A drone's belly tray needs a lid that also completes the camera's tilt bearing. Datum: the floor midway between the rotors, nose toward −y.

The tray is 30 mm wide inside and runs from y −45 to 2.5. It offers screw faces at z 8.9 at (±12.4, −0.4), with 1.4 mm screws coming from below. At (±11.6, −38.6), z 18.5, longer screws pass through into the body, whose bosses start at z 20.7.

The camera's 3.6 mm trunnions lie in half eyes of the tray at y −54.2, z 18.5, from x 10.2 to 13.7. The lid must keep them in, hold any angle with 5 to 15 mN m of friction, and stop a key on each at 90° down, where its upper face comes level with the axis.

The 28 mm wide battery slides in overhead from the tail, with its underside at z 15.1, and its front end stops at y −22. The board below has a plug up to z 16.3 at (8, −31.8), and flat-cable sockets at (0, −24.6) and (0, −33.2) that must be reached after closing. Yearly need: 300,000.

Little height is left: the deck has to lie under the battery yet stay open over the plugs. I mould it in ABS as a 0.9 mm deck with its top at z 15.0, 0.1 mm below the battery. It steps up to z 19.4 at the front, where the camera's bearing is.

A large window leaves side strips 2.5 mm wide. The plug stands up through it, and the flat cables can be pushed home after closing.

Two cheeks carry the upper halves of the eyes. A pocket in each takes a rubber pad, 1.5 mm thick, which the trunnion squeezes by 0.4 mm. That gives the friction without a screw to adjust; its torque needs a test. The flat underside of each cheek stops the key at 90°. A cross wall 5.5 mm high ties the cheeks together.

Each cheek runs back as a foot 2.2 mm thick, clamped between tray and body by the front screw. Two 3 mm bosses reach down to the rear screws.

The part in FreeCAD (millimetres):

```python
"""Belly pod. Lid of the belly cover: it carries the upper cheeks of the fork, and the pack slides on its deck."""

import math
import FreeCAD as App
import Part
from FreeCAD import Vector

WALL = 0.9
DRAFT = 1
RIB_DRAFT = 0.6
PLAY = 0.1
PILOT_D = 1.1
CLEAR_D = 1.6
BOSS_D = 3
CHEST_Y = -45.1
TILT_Y = -54.2
TILT_Z = 18.5
BELLY_REAR_Y = 3.4
POD_DECK_Z, POD_X, POD_WINDOW_X, POD_RISER_Y = 14.1, 14.7, 12.2, -35.9
FORK_X, FORK_R, FORK_RING_D, FORK_RING_X = (10.2, 13), 6, 9, 13.7
BELLY_FRONT_SCREW = (11.6, -38.6)
BELLY_REAR_SCREW = (12.4, -0.4)
BELLY_REAR_SEAT_Z = 8
CAMERA_W = 19.4
TRUNNION_D = 3.6
FRICTION_PAD, FRICTION_PAD_X, PAD_SQUEEZE = (1.5, 3, 1.5), 12.2, 0.4
CHEEK_FOOT = (4, 2.2)  # width and height


def tan(degrees):
    return math.tan(math.radians(degrees))


def oblong(x0, x1, y0, y1, z):
    corners = [Vector(x, y, z) for x, y in ((x0, y0), (x1, y0), (x1, y1), (x0, y1))]
    return Part.makePolygon(corners + corners[:1])


def slab(x0, x1, y0, y1, z0, z1, draft=0.0):
    """A block that has its size at z0, and leans in by draft toward z1."""
    if not draft:
        return Part.makeBox(x1 - x0, y1 - y0, abs(z1 - z0), Vector(x0, y0, min(z0, z1)))
    lean = abs(z1 - z0) * tan(draft)
    ends = [oblong(x0, x1, y0, y1, z0), oblong(x0 + lean, x1 - lean, y0 + lean, y1 - lean, z1)]
    return Part.makeLoft(ends, True, True)


def round_slab(x0, x1, y0, y1, z0, z1, r):
    """A straight block with upright edges of radius r."""
    block = slab(x0, x1, y0, y1, z0, z1)
    upright = [e for e in block.Edges if e.BoundBox.ZLength > abs(z1 - z0) / 2]
    return block.makeFillet(r, upright)


def across(points, x0, x1):
    """An outline of (y, z) corners, extruded along x."""
    corners = [Vector(x0, y, z) for y, z in points]
    return Part.Face(Part.makePolygon(corners + corners[:1])).extrude(Vector(x1 - x0, 0, 0))


def rod(at, d, z0, z1, draft=0.0):
    """An upright round of diameter d at z0, which leans in by draft toward z1."""
    place, high = Vector(at[0], at[1], z0), z1 - z0
    if draft:
        return Part.makeCone(d / 2, d / 2 - high * tan(draft), high, place)
    return Part.makeCylinder(d / 2, high, place)


def axle(y, z, d, x0, x1):
    return Part.makeCylinder(d / 2, x1 - x0, Vector(x0, y, z), Vector(1, 0, 0))


def both(*solids):
    return [*solids, *[s.mirror(Vector(0, 0, 0), Vector(1, 0, 0)) for s in solids]]


def pilot(at, z0, z1):
    """The hole of a tapping screw that enters at z0, with its lead-in."""
    return [rod(at, PILOT_D, z0, z1), rod(at, PILOT_D + 0.4, z0, z0 + 0.3, 45)]


def fork_eye():
    return axle(TILT_Y, TILT_Z, TRUNNION_D + PLAY, CAMERA_W / 2, FORK_RING_X + 0.5)


def pad_top():
    return TILT_Z + TRUNNION_D / 2 - PAD_SQUEEZE + FRICTION_PAD[2]


def pad_pockets():
    """A rubber pad in each upper cheek presses on the camera's trunnion."""
    x, y = FRICTION_PAD[0] / 2 + PLAY / 2, FRICTION_PAD[1] / 2 + PLAY / 2
    return both(slab(FRICTION_PAD_X - x, FRICTION_PAD_X + x, TILT_Y - y, TILT_Y + y, TILT_Z, pad_top()))


def fork_half(root_y):
    """One cheek of the camera's fork, above the tilt axis."""
    cheek = axle(TILT_Y, TILT_Z, 2 * FORK_R, 5, 20)
    cheek = cheek.fuse(slab(5, 20, TILT_Y, root_y, TILT_Z - FORK_R, TILT_Z + FORK_R)).removeSplitter()
    cheek = cheek.common(slab(*FORK_X, -70, root_y, TILT_Z, TILT_Z + 10, DRAFT))
    ring = axle(TILT_Y, TILT_Z, FORK_RING_D, FORK_X[1] - 0.5, FORK_RING_X)
    ring = ring.common(slab(0, FORK_RING_X, -70, 0, TILT_Z, TILT_Z + 10, DRAFT))
    return cheek.fuse(ring).removeSplitter().cut(fork_eye())


front, rear, high, low = CHEST_Y + 0.1, BELLY_REAR_Y - WALL - 0.5, TILT_Z + WALL, POD_DECK_Z + WALL
deck = [(front, TILT_Z), (POD_RISER_Y - 0.15, TILT_Z), (POD_RISER_Y + 0.1, POD_DECK_Z), (rear, POD_DECK_Z),
        (rear, low), (POD_RISER_Y + 1.1, low), (POD_RISER_Y + 1, high), (front, high)]
pod = across(deck, -POD_X, POD_X)
pod = pod.cut(both(slab(FORK_X[1], POD_X + 1, front - 1, front + 1, TILT_Z, high)))
pod = pod.fuse(both(fork_half(CHEST_Y + 2.5))).removeSplitter()
(x, y), (wide, foot) = BELLY_FRONT_SCREW, CHEEK_FOOT  # each cheek runs back to its screw, which passes up through the foot
pod = pod.fuse(both(slab(x - wide / 2, x + wide / 2, CHEST_Y + 2, y + wide / 2, TILT_Z + foot, TILT_Z + 0.1))).removeSplitter()
pod = pod.fuse(slab(-FORK_X[0] - 0.5, FORK_X[0] + 0.5, front, front + 1.1, TILT_Z, TILT_Z + FORK_R - 0.5, RIB_DRAFT)).removeSplitter()
pod = pod.cut(round_slab(-9, 9, CHEST_Y + 4, -20, TILT_Z, 20, 1))
pod = pod.cut(slab(-9, 9, CHEST_Y + 4, -20, TILT_Z, 12, -DRAFT))
pod = pod.cut(round_slab(-POD_WINDOW_X, POD_WINDOW_X, POD_RISER_Y + 1.4, rear - 4.2, 12, 16, 1.5))
pod = pod.cut(pad_pockets())
top = BELLY_REAR_SEAT_Z + WALL
pod = pod.fuse(both(rod(BELLY_REAR_SCREW, BOSS_D, top, POD_DECK_Z + 0.1, -RIB_DRAFT))).removeSplitter()
pod = pod.cut(both(*pilot(BELLY_REAR_SCREW, top, low), rod(BELLY_FRONT_SCREW, CLEAR_D + 0.1, TILT_Z, TILT_Z + foot)))

result = pod.removeSplitter()
Part.show(result)
```
